Each drive wheel of a mobile robot leaves sideways through an opening in the bottom plate. This part closes the opening's outer side and carries a block to which the plastic side cover is screwed.

Requirements, with x from the robot's centreline and y from the wheel's axle:

- The opening runs from y = -82 to +82. The part lies on the 4 mm plate, where M4 x 8 screws come up through holes at x = 236, y = ±94.
- The cover's block, 20 x 70 mm, stands on top at x = 236. It has M4 threads at y = ±28, for screws from below.
- The tyre's outer face is at x = 222.5, the cover's inner face at x = 246.
- A foot or trolley pushes the cover inward with 100 N.
- It comes off whenever a wheel is changed. Floor water splashes it.
- 800 a year.

Only 23.5 mm lies between tyre and cover, so the part is a flat bar on edge to the push: 18 mm wide, which leaves 4.5 mm to the tyre and 1 mm to the cover.

It is laser cut from 4 mm mild steel, tapped, tumbled and zinc plated against splashes. The screws reach 4 mm above the plate, so the two M4 threads at y = ±94 are cut straight into the steel, and no loose nuts get lost when a wheel is changed. The block's screws pass through 4.5 mm holes at y = ±28. Their heads hang in the opening, within the plate's thickness.

At 206 mm long, the sill rests on 21 mm of plate at each end. The push gives 50 N x 66 mm = 3.3 N m at the inner holes, or about 16 MPa.

CAD program (build123d, mm):

```python
"""Wheel sill. Closes a wheel's opening, and carries the side cover's block (the cleat).

The origin is the middle of the sill's underside, at x = 236, y = 0 on the robot.
"""

from build123d import *

CUT = Mode.SUBTRACT
CLEAR = {3: 3.4, 4: 4.5, 6: 6.6, 8: 9.0}
CLEAT_SCREW_Y = 28
BOTTOM_T = 4
SILL_L = 206
SILL_W = 18
SILL_SCREW_Y = 94


def holes(points, d):
    with Locations(*points):
        Circle(d / 2, mode=CUT)


def plate(sketch, thickness):
    with BuildPart() as part:
        extrude(sketch, amount=thickness)
    return part.part


SILL_TAPS = {4: [(0, -SILL_SCREW_Y), (0, SILL_SCREW_Y)]}

with BuildSketch() as flat:
    RectangleRounded(SILL_W, SILL_L, 3)
    holes([(0, -CLEAT_SCREW_Y), (0, CLEAT_SCREW_Y)], CLEAR[4])
    holes(SILL_TAPS[4], 4)

result = plate(flat.sketch, BOTTOM_T)
```
